The cradle holds a 9 kg laser scanner, 264 mm wide, and tilts it from 45 degrees down to 30 up with up to 7 N m, applied on one side. From the tilt axis, the scanner's back face lies 40 mm to the rear, with M8 threads 110 mm to either side, 10 above and 65 below the axis. Its two plugs stand 24 mm out of that face and need 12 more to be drawn off; their screws are 52 above the axis, at 25 and 65 mm to the right and 65 and 105 to the left, looking ahead. Round 16 mm spacers on the four M8 screws, cut to length, hold the scanner off the cradle. A flanged 12 mm shaft, with four M4 threads on a 14 mm radius, bolts to each side; the bearings leave 355 mm between them. The scanner must see freely ahead. Nothing behind the axis may sweep beyond 125 mm. The rover may stand on a 30 degree side slope, in snow. Three a year.

A U that is open in front keeps the view free and is two folds in one sheet. I laser-cut it from 5052-H32 and tumble it once folded.

- **Width:** 284 outside, 276 inside, so 6 mm is free on each side of the scanner.
- **Depth:** the back's inner face is at 76, which gives the plugs their 36 mm. The lower rear corner, 80 behind and 85 below the axis, sweeps 117 mm.
- **Thickness:** 4 mm takes the countersunk M4 heads flush. On a 30 degree side slope about 10 kg pushes 49 N on one arm: 49 x 78 / 400 mm³ = 10 MPa.
- **Shaft holes:** reamed to 12 mm in line after folding, so that bend errors don't offset the shafts from each other.
- **Back:** four 9 mm holes for the scanner's screws, which pass through spacers 36 mm long, and four 8 mm holes that let a driver reach the plugs.

CAD program (build123d, mm):

```python
"""Cradle."""

import math
from build123d import *

CUT = Mode.SUBTRACT
CLEAR = {3: 3.4, 4: 4.5, 5: 5.5, 6: 6.6, 8: 9, 10: 11}  # clearance holes, ISO 273
BEND_R = {1.5: 1.5, 2: 2, 3: 4, 4: 5}  # inside radius by sheet thickness
TILT_SHAFT_D = 12
CRADLE_FRONT, CRADLE_BACK, CRADLE_W, CRADLE_BOTTOM, CRADLE_TOP, CRADLE_T = -20, 80, 284, -85, 65, 4
STUB_SCREW_R = 14
SCAN_SCREWS = [(s * 110, z) for s in (-1, 1) for z in (-65, 10)]
SCAN_PLUGS = [(45, 52), (-85, 52)]
PLUG_SCREW_SPAN = 40
PLUG_ACCESS_D = 8


def polar(radius, *angles):
    return [(radius * math.cos(math.radians(a)), radius * math.sin(math.radians(a))) for a in angles]


def bosses(points, d, start, end, plane=Plane.XY, mode=Mode.ADD):
    """Cylinders at points of a plane, from start to end along its normal."""
    with Locations(*[plane.location * Pos(x, y, (start + end) / 2) for x, y in points]):
        Cylinder(d / 2, abs(end - start), mode=mode)


def holes(points, d, start=-500, end=500, plane=Plane.XY):
    bosses(points, d, start, end, plane, CUT)


def prism(sketch, start, end, plane=Plane.XY, mode=Mode.ADD):
    """A sketch extruded from start to end along the plane's normal."""
    return extrude(plane.offset(start) * sketch, end - start, dir=plane.z_dir, mode=mode)


def strip(points, t, r):
    """The section of bent sheet, t thick, to the left of a line of points, with inside radius r."""
    corners = [Vector(*p) for p in points]
    ways = [(b - a).normalized() for a, b in zip(corners, corners[1:])]
    lefts = [Vector(-way.Y, way.X) for way in ways]
    edges = [Edge.make_line(corners[k], corners[k] + lefts[k] * t) for k in (0, -1)]
    for off in (0, t):
        last = corners[0] + lefts[0] * off
        for k, corner in enumerate(corners[1:-1]):
            turn = math.atan2(ways[k].cross(ways[k + 1]).Z, ways[k].dot(ways[k + 1]))
            back = (r + t if turn > 0 else r) * math.tan(abs(turn) / 2)
            start, end = corner - ways[k] * back + lefts[k] * off, corner + ways[k + 1] * back + lefts[k + 1] * off
            edges += [Edge.make_line(last, start), Edge.make_tangent_arc(start, ways[k], end)]
            last = end
        edges.append(Edge.make_line(last, corners[-1] + lefts[-1] * off))
    return Face(Wire(edges))


def folded(points, t, start, end, plane, r=None):
    prism(strip(points, t, r or BEND_R[t]), start, end, plane)


STUB_SCREWS = polar(STUB_SCREW_R, 45, 135, 225, 315)
SINK_D = 9  # for ISO 10642 M4

half = CRADLE_W / 2
with BuildPart() as cradle:
    folded([(CRADLE_FRONT, -half), (CRADLE_BACK, -half), (CRADLE_BACK, half), (CRADLE_FRONT, half)], CRADLE_T, CRADLE_BOTTOM, CRADLE_TOP, Plane.XY)
    fillet(cradle.edges().filter_by(Axis.Y).group_by(Axis.X)[0], 2)
    holes([(0, 0)], TILT_SHAFT_D, plane=Plane.XZ)
    holes(SCAN_SCREWS, CLEAR[8], plane=Plane.YZ)
    holes([(y + s * PLUG_SCREW_SPAN / 2, z) for y, z in SCAN_PLUGS for s in (-1, 1)], PLUG_ACCESS_D, plane=Plane.YZ)  # a driver reaches the plugs' screws
    for s in (-1, 1):
        with Locations(Plane((0, s * (half - CRADLE_T), 0), (1, 0, 0), (0, -s, 0))), Locations(*STUB_SCREWS):
            CounterSinkHole(CLEAR[4] / 2, SINK_D / 2, CRADLE_T + 2, 90)

result = cradle.part
```
